Each end of a harmonica's upper cover is held by one small screw, which owners undo to clean the reeds. It stays in view and under the player's hands.

- The cover's tab is 0.4 mm thick, with a Ø3.7 hole. Datum: the tab's outer face.
- In the hole, coaxial, stands a Ø3.45 brass sleeve that ends 0.2 mm below the datum.
- The sleeve is tapped M2 × 0.4. The thread starts 0.8 mm and ends 6.7 mm below the datum; above it the bore is Ø2.1.
- One screw may have to resist the whole 20 N of the player's grip.
- It must suit an ordinary cross-head driver, have no sharp edges, and resist sweat.
- Two per instrument: 10,000 a year.

The head has to bear on the tab around a 3.7 mm hole, so a common small M2 head will not do. I make it 4.8 mm across, which leaves a bearing ring 0.55 mm wide. It is 1.8 mm high, so a cross recess 1 mm deep still has 0.8 mm of metal under it. The recess is a tapered No. 0 Phillips (ISO 4757, type H), 1.9 mm across at the top and 0.9 mm at the floor, and its arms and core narrow on the way down too. A No. 0 driver's tip is only about 0.8 mm across: in a recess with straight walls, 2 mm across right down to the floor, the driver would bear on the rim alone and slip out, and the heading punch would stick. The rim is rounded to 0.3 mm for the hand.

The shank is M2 and 6 mm long. It engages 5.2 mm of the sleeve's thread and stops 0.7 mm before its end, so the head always seats first. The thread begins 0.4 mm under the head, within the sleeve's plain bore. At 20 N the stress is about 20 / 2.07 = 10 MPa.

At 10,000 a year, cold heading pays. The head holds about 31.2 mm³, which is 13.1 mm of the 1.74 mm wire that an M2 thread is rolled on: over 7 diameters, where two blows can gather about 4.5. So I start from 2.2 mm wire, of which the head takes 8.2 mm, or 3.7 diameters. A closed die first squeezes the shank down to 1.74 mm; then one blow forms a cone, a second finishes the head and recess, and the thread is rolled. Stainless 304 heads well and resists sweat.

The part in CadQuery (millimetres):

```python
"""Cover screw."""

import cadquery as cq

BOLT_D, BOLT_L = 2, 6  # M2
BOLT_HEAD, BOLT_HEAD_H, BOLT_HEAD_R = 4.8, 1.8, 0.3
BOLT_RECESS = (1.9, 0.5, 1)  # No. 0 Phillips: span and arm at the top, depth
BOLT_RECESS_FLOOR = (0.9, 0.35)  # span and arm at the floor, round the driver's tip
BOLT_CORE = (0.6, 0.6), (1, 1)  # at the floor and at the top


def bar(floor, top, turn):
    # one bar of the cross recess; all its walls taper, for the driver and the punch
    return (
        cq.Workplane("XY", origin=(0, 0, BOLT_HEAD_H - BOLT_RECESS[2]))
        .rect(*floor)
        .workplane(offset=BOLT_RECESS[2])
        .rect(*top)
        .loft()
        .rotate((0, 0, 0), (0, 0, 1), turn)
    )


screw = (
    cq.Workplane("XY")
    .circle(BOLT_HEAD / 2)
    .extrude(BOLT_HEAD_H)
    .faces(">Z")
    .edges()
    .fillet(BOLT_HEAD_R)
)
screw = screw.union(cq.Workplane("XY").circle(BOLT_D / 2).extrude(-BOLT_L))
recess = (
    bar(BOLT_RECESS_FLOOR, BOLT_RECESS[:2], 0)
    .union(bar(BOLT_RECESS_FLOOR, BOLT_RECESS[:2], 90))
    .union(bar(*BOLT_CORE, 45))
)

result = screw.cut(recess)
```
